Each lift-out rack of a sampler needs a floor on which round-bottomed tubes stand. Use polar coordinates about the column, with 0° on the rack's middle.

The plates above locate 35 tubes, 15 mm across, at radii 127 to 250 in steps of 20.5 mm, at 0°, ±9° and ±18°. Two 28 mm bottles stand at radius 100, ±11.25°. M3 studs pass the floor at radii 137 and 240, ±13.5°, and one at radius 264, 0°.

A probe stops about 1 mm above the glass, so tubes must sit at a repeatable height. No vessel may sink more than 8 mm below the floor's top, and the tube at radius 250, 0° no more than 4 mm: the head of a tray screw, 7.6 mm across, stands at radius 245 and reaches under it. Filled tubes weigh 9 N in all.

The next racks begin at ±22.5°, the column's fittings end at radius 70, and a handle stands at radius 272.2. Wet, dilute acid, washed by hand. 1,200 a year.

Round bottoms centre themselves in a hole smaller than the tube, so the floor can be flat sheet that drains. The hole's size sets the height. In a 12 mm hole a 15 mm tube sinks 3 mm, and a hole 0.1 mm too wide lowers it by only 0.07 mm. At 14 mm the same error would cost twice as much. The 3 mm also leave 1 mm above the tray screw's head; in a 14 mm hole the tube would sink 4.8 mm, past the limit there. The bottles get 22 mm holes and sink 5.3 mm.

The outline is a sector from radius 81 to 272, set back 0.5 mm on each side so that neighbouring racks never rub; its corners are rounded 3 mm. The studs pass through 3.4 mm holes.

The load is light, and 1 mm of 304 stainless carries it between the studs. Laser cutting makes all holes in one pass and holds their pattern. People wash this piece by hand, so both faces are brushed free of burrs before passivating.

The part in build123d (millimetres):

```python
"""Rack floor."""

import math
from build123d import *

CLEAR = {2.5: 2.9, 3: 3.4, 4: 4.5, 5: 5.5}  # clearance holes, ISO 273 medium


def polar(r, angle):
    return r * math.cos(math.radians(angle)), r * math.sin(math.radians(angle))


RACK_SPAN = 45
RACK_R = (81, 272)
RACK_GAP = 1
RACK_T = 1
ROWS, ROW_HOLES, FIRST_R, HOLE_PITCH = 5, 7, 127, 20.5
TUBE_SEAT = 12
BOTTLE_SEAT = 22
BOTTLE_R = 100
RACK_ROWS = [[polar(FIRST_R + k * HOLE_PITCH, (row - (ROWS - 1) / 2) * RACK_SPAN / ROWS) for k in range(ROW_HOLES)] for row in range(ROWS)]
RACK_BOTTLES = [polar(BOTTLE_R, side * RACK_SPAN / 4) for side in (-1, 1)]
RACK_POSTS = [polar(r, side * 1.5 * RACK_SPAN / ROWS) for r in (137, 240) for side in (-1, 1)]
PIN_R = 112
HANDLE_SCREW_R = 264


def circles(points, d):
    """Round holes in the open sketch."""
    with Locations(*points):
        Circle(d / 2, mode=Mode.SUBTRACT)


def sector(radii, half, gap, r):
    """A piece of a ring about +x, its straight sides set back by gap."""
    with BuildSketch() as ring:
        Circle(radii[1])
        Circle(radii[0], mode=Mode.SUBTRACT)
        with Locations((gap / math.sin(math.radians(half)), 0)):
            Polygon((0, 0), polar(2 * radii[1], -half), polar(2 * radii[1], half), align=None, mode=Mode.INTERSECT)
        fillet(ring.vertices().filter_by(lambda v: abs(v.Y) > 1), r)
    return ring.sketch


tube = TUBE_SEAT
bottle = BOTTLE_SEAT
top = False

with BuildPart() as plate:
    with BuildSketch():
        add(sector(RACK_R, RACK_SPAN / 2, RACK_GAP / 2, 3))
        circles([p for row in RACK_ROWS for p in row], tube)
        circles(RACK_BOTTLES, bottle)
        circles(RACK_POSTS + [(HANDLE_SCREW_R, 0)] + [(PIN_R, 0)] * top, CLEAR[3])
    extrude(amount=RACK_T)

result = plate.part
```
